When the aircraft lands, its splayed legs push the two skids apart. A cross tie holds them together, and this fitting joins the tie to a skid, halfway along it.

The skid is a 16 mm tube; the tie is an 8 x 1 mm tube at right angles, on the same level, ending 10 mm short of the skid's axis. That axis lies 12 mm above the ground. The tie has a pilot hole for a 2.9 mm tapping screw in its upper side, 15 mm from the skid's axis.

Each skid carries 109 N at rest, with the legs 19.3° off plumb. Allow four times that for touchdown, so a pull of about 150 N along the tie. It lives in wet grass. 160 a year.

A ring with a neck at right angles is awkward to machine and easy to print, so it is PA12 from powder, which also shrugs off wet grass.

The ring is 21 mm across and 12 wide, bored 16.2 for the skid: 2.4 mm of wall, and 1.5 mm left above the ground. Under 150 N its two sides, 2 x 2.4 x 12 mm, see 2.6 MPa.

The neck is 11.5 mm across and reaches 30 mm from the skid's axis. Its 8.2 mm bore takes 20 mm of tie and ends in a web before the skid. Over that length the adhesive carries 150 / (π x 8 x 20) = 0.3 MPa.

A small boss on top gives the tapping screw a level seat, 6.5 mm above the axis. The screw holds the tie while the adhesive sets, and backs it up afterwards.

The model, in OpenSCAD:

```openscad
// Tie eye.

$fn = 96;

CLEAR_M3 = 3.4;
TUBE_D = 16;
LEG_START = 10;
TEE_D = 22;
PRINT_PLAY = 0.2;
TIE_D = 8;
EYE_W = 12;
EYE_REACH = 30;
EYE_SCREW_X = 15;
EYE_SCREW_Z = 6.5;
ALONG_X = [0, 90, 0];
AFT = [90, 0, 0];
eps = 0.01;

module eye() {
    difference() {
        union() {
            rotate(AFT)
                cylinder(d = TEE_D - 1, h = EYE_W, center = true);
            translate([-EYE_REACH, 0, 0])
                rotate(ALONG_X)
                    cylinder(d = EYE_W - 0.5, h = EYE_REACH);
            translate([-EYE_SCREW_X, 0, 0])
                cylinder(d = 7, h = EYE_SCREW_Z);
        }
        translate([-EYE_SCREW_X, 0, 0])
            cylinder(d = CLEAR_M3, h = EYE_SCREW_Z + eps);
        rotate(AFT)
            cylinder(d = TUBE_D + PRINT_PLAY, h = 2 * EYE_W, center = true);
        translate([-EYE_REACH - eps, 0, 0])
            rotate(ALONG_X)
                cylinder(d = TIE_D + PRINT_PLAY, h = EYE_REACH - LEG_START + eps);
    }
}

eye();
```
